- Carries a skate's control tray on the frame's front plate.
- Datum: X from the middle, Z from the floor.
- Frame threads: M6 at X 0 and ±270, Z 72 and 128. Screw heads of 9.5 mm stand out at X ±228, Z 105.
- Tray floor: Z 60, 615 mm wide with its flanks. Below it a trough narrows from 200 mm at Z 40 to 138 mm at Z 22; its end must be closed.
- Lid inside: X ±308 at Z 107, sloping to ±300 at Z 144; top at Z 150. Opened by 100 degrees, its rear edge comes down to Z 145.5 over the plate, except in its notches at X 270 to 287 on both sides.
- Hinge knuckles: 8 mm across, X 271 to 286 on both sides, axis Z 146.5, welded to the front face.
- Cable grommets for 20 mm holes: X ±45, Z 41.
- A hand must reach a brake lever behind X -80, Z 80 to 105.
- Load: castors push up with 680 N, 130 mm ahead.
- 300 a year.

The whole tray hangs on this plate, so it is 4 mm S235, laser-cut flat and easy to weld. The castors' push makes 680 x 0.13 = 88 N m. Over the 56 mm between the screw rows that is 1.6 kN, shared by three M6.

The outline closes the trough below and follows the lid's slope above, just inside it. The top edge lies at Z 144, 1.5 mm under the open lid. Only two lugs rise to Z 149, to put metal behind the line where the hinge knuckles touch.

Two 12 mm holes let the frame's screw heads through, so the plate lies flat on the frame. A window of 48 x 50 mm at X -80 lets fingers through to the brake lever, and two 20 mm holes take the grommets.

CAD program (CadQuery, mm):

```python
"""Tray back, drawn flat: Y is the height over the floor, and the face at Z 0 lies on the frame."""

import math
import cadquery as cq

CLEAR = {3: 3.4, 4: 4.5, 5: 5.5, 6: 6.6, 8: 9, 10: 11}  # ISO 273 clearance holes
PLATE = 10  # thickness of the frame's side walls, which the front plate's screws enter
WALL_X = 223
PLATE_SCREW_Z = (24, 105)
WINDOW_Z = 98
WINDOW_H = 60
HAND_X, HAND_W = -80, 48  # hand hole at the brake lever
WALL_MID = WALL_X + PLATE / 2
LID_KNEE = 107
KNUCKLE_L = 15
HINGE_X = 270
HINGE_GAP = 1
TRAY_W = 615
FLOOR_LOW = 60
BACK_T, BACK_TOP, LUG_TOP = 4, 144, 149
BOX_SCREWS = [(x, z) for x in (-270, 0, 270) for z in (72, 128)]
GROMMET_X = 45
GROMMET_Z = 41
GROMMET_HOLE = 20
WELL_LOW = 22
WELL_FLAT = 138
WELL_W = 200
WELL_SLOPE = 30
WELL_KNEE = WELL_LOW + (WELL_W - WELL_FLAT) / 2 * math.tan(math.radians(WELL_SLOPE))


def symmetric(half):
    """The corners of a right half, and their mirror images."""
    return [*half, *[(-x, y) for x, y in half[::-1]]]


def pair_of(apart, about=(0, 0)):
    return [(about[0] + side * apart / 2, about[1]) for side in (1, -1)]


half, lug = TRAY_W / 2, HINGE_X + HINGE_GAP
back = (
    cq.Workplane("XY")
    .polyline(symmetric([(WELL_FLAT / 2, WELL_LOW), (WELL_W / 2, WELL_KNEE), (WELL_W / 2, FLOOR_LOW), (half, FLOOR_LOW), (half, LID_KNEE), (half - 8, BACK_TOP),
                         (lug + KNUCKLE_L, BACK_TOP), (lug + KNUCKLE_L, LUG_TOP), (lug, LUG_TOP), (lug, BACK_TOP)]))
    .close()
    .extrude(BACK_T)
)
back = back.edges("|Z").filter(lambda e: abs(abs(e.Center().x) - (half - 8)) < 0.01).fillet(3)
back = back.edges("|Z").edges(">Y").fillet(1)
back = (
    back.faces(">Z").workplane(origin=(0, 0, 0))
    .pushPoints(BOX_SCREWS).hole(CLEAR[6])
    .pushPoints(pair_of(2 * GROMMET_X, (0, GROMMET_Z))).hole(GROMMET_HOLE)
    .pushPoints(pair_of(2 * WALL_MID, (0, PLATE_SCREW_Z[1]))).hole(12)  # room for the heads of the front plate's screws
)
hand_hole = (
    cq.Workplane("XY", origin=(HAND_X, WINDOW_Z, 0))
    .box(HAND_W, WINDOW_H - 10, BACK_T, centered=(True, True, False))
    .edges("|Z").fillet(10)
)

result = back.cut(hand_hole)
```
